- Covers the service opening in the front of a machine's control console, with mains gear behind it.
- Datum: centre of the opening, which is 830 mm wide and 570 mm high in an upright sheet.
- That sheet has four fixed M6 nuts at (±440, ±310) mm. The screws have hexagon heads 10 mm across flats.
- Room on the front: 1000 mm wide, 725 mm high.
- One person must be able to take it off and put it back, without holding its weight while driving screws.
- Opening it must need a tool. No hole may lead into the console.
- Shop air with dust and oil mist.
- 40 a year.

A hinged door would need hinges, a lock and swinging room. This one is opened only for service, so it is a flat sheet held by eight screws.

It measures 920 x 660 mm and laps the opening by 45 mm all round. In 2.66 mm S235 it weighs 0.92 x 0.66 x 0.00266 x 7850 = 12.7 kg, awkward to hold up while starting a screw. The two upper corner holes are therefore keyholes. A 14 mm hole passes over the screw's head, and a 7 mm slot above it drops onto the shank. The door hangs there while the other six screws go in through plain 7 mm holes; then all eight are tightened.

The keyholes' lowest edge is 289 mm above the centre, and the opening ends at 285. They lie over solid sheet, so no hole leads into the console.

Bare sheet on bare sheet, with screws only in the corners, up to 880 mm apart, lets dust and oil mist creep in to the mains gear. The door therefore closes on a soft closed-cell foam strip, 10 x 3 mm, stuck to the console's sheet after painting, with its middle line 8 mm outside the opening's edge; that is clear of the keyholes. On the door's back, the strip's lower run would catch on the opening's edge as the door drops 14 mm onto its screws. So that the door doesn't bow off the strip, four of its plain holes lie midway between the corners, at (0, ±310) and (±440, 0) mm; neighbouring screws are then at most 440 mm apart. The console's sheet has only the four corner nuts, so its designer is asked for the strip and for four more M6 nuts at these places. Until the console has both, dust and oil mist can still creep in.

Everything is laser-cut in one pass with no folds, then painted.

CAD program (CadQuery, mm):

```python
"""Console door."""

import cadquery as cq

T2 = 2.66
CLEAR = {6: 7, 8: 10, 10: 11, 12: 14, 16: 18, 20: 22}


def grid(dx, dy, x=0, y=0):
    return [(x + i * dx / 2, y + j * dy / 2) for i in (-1, 1) for j in (-1, 1)]


def around(centre, points):
    return [(centre[0] + x, centre[1] + y) for x, y in points]


CONSOLE_W = 1000
DOOR_TOP = 730
DOOR_HOLES = grid(880, 620)
MID_HOLES = [(0, -310), (0, 310), (-440, 0), (440, 0)]  # hold the door to the console's foam strip between the corners
KEYHOLE_D = 14  # the door hangs on its two upper corner screws

upper = [(x, y) for x, y in DOOR_HOLES if y > 0]
lower = [(x, y) for x, y in DOOR_HOLES if y < 0]

door = (
    cq.Workplane("XY")
    .box(CONSOLE_W - 80, DOOR_TOP - 70, T2, centered=(True, True, False))
    .faces(">Z")
    .workplane(origin=(0, 0, T2))
    .pushPoints(lower + MID_HOLES)
    .hole(CLEAR[6])
    .pushPoints(around((0, -KEYHOLE_D / 2), upper))
    .slot2D(KEYHOLE_D + CLEAR[6], CLEAR[6], 90)
    .cutThruAll()
    .pushPoints(around((0, -KEYHOLE_D), upper))
    .hole(KEYHOLE_D)
)

result = door
```
